Two of these strips keep a band saw's tensioning slide in its pocket, one along each side. From the slideway's centre line and the idler axle's working position, the slide is 62 mm wide and runs from x −38 to 50; its back lies 0.1 mm inside the housing's face, and it moves 4 mm forward and 22 back. The pocket is 63 wide, the flat face beside it reaches 47 mm from the centre line, and M6 threads lie 38 from that line at x −32 and 40. Band tension tips the slide against the strips with 2 kN on each, spread over about 40 mm at one end. At 1,500 saws a year, 3,000 are needed.

Because the slide's back already lies 0.1 mm below the housing's face, a flat strip gives the right running clearance without any step. I cut it by laser from 5 mm mild steel and blacken it.

The strip is 90 mm long, about as long as the slide, so the slide is held near both ends. It is 20 wide: it reaches in to 25 mm from the centre line, which puts 6 mm of it over the slide, and out to 45, where it still lies on the machined face.

Thickness follows from bending. The 2 kN acts 10 mm inside the screws, which makes 20 Nm. Over 40 mm of length, less the 6.6 hole, 5 mm of steel sees about 145 MPa, safely below 235. At 3 mm it would be 400 and the strip would bend.

The holes lie off the strip's middle; turned round, the same piece fits the other side.

The part in OpenSCAD (millimetres):

```openscad
// Gib. x is measured from the idler axle's working position, y outward from the line of the screws,
// which lies 38 from the slideway's centre line, and z from the middle of the thickness.

$fn = 96;

eps = 0.01;

CLEAR_6 = 6.6;
GIB_X = [-41, 49];
GIB_EDGES = [-13, 7];
GIB_T = 5;
GIB_SCREWS = [-32, 40];
GIB_RADIUS = 2;

// A rectangle over the spans x and y, with rounded corners.
module oblong(x, y, radius) {
    translate([x[0] + radius, y[0] + radius])
        offset(r = radius)
            square([x[1] - x[0] - 2 * radius, y[1] - y[0] - 2 * radius]);
}

module holes(diameter, places, depth) {
    for (place = places)
        translate(place)
            cylinder(d = diameter, h = depth, center = true);
}

module gib() {
    difference() {
        linear_extrude(height = GIB_T, center = true)
            oblong(GIB_X, GIB_EDGES, GIB_RADIUS);
        holes(CLEAR_6, [for (x = GIB_SCREWS) [x, 0, 0]], GIB_T + 2 * eps);
    }
}

gib();
```
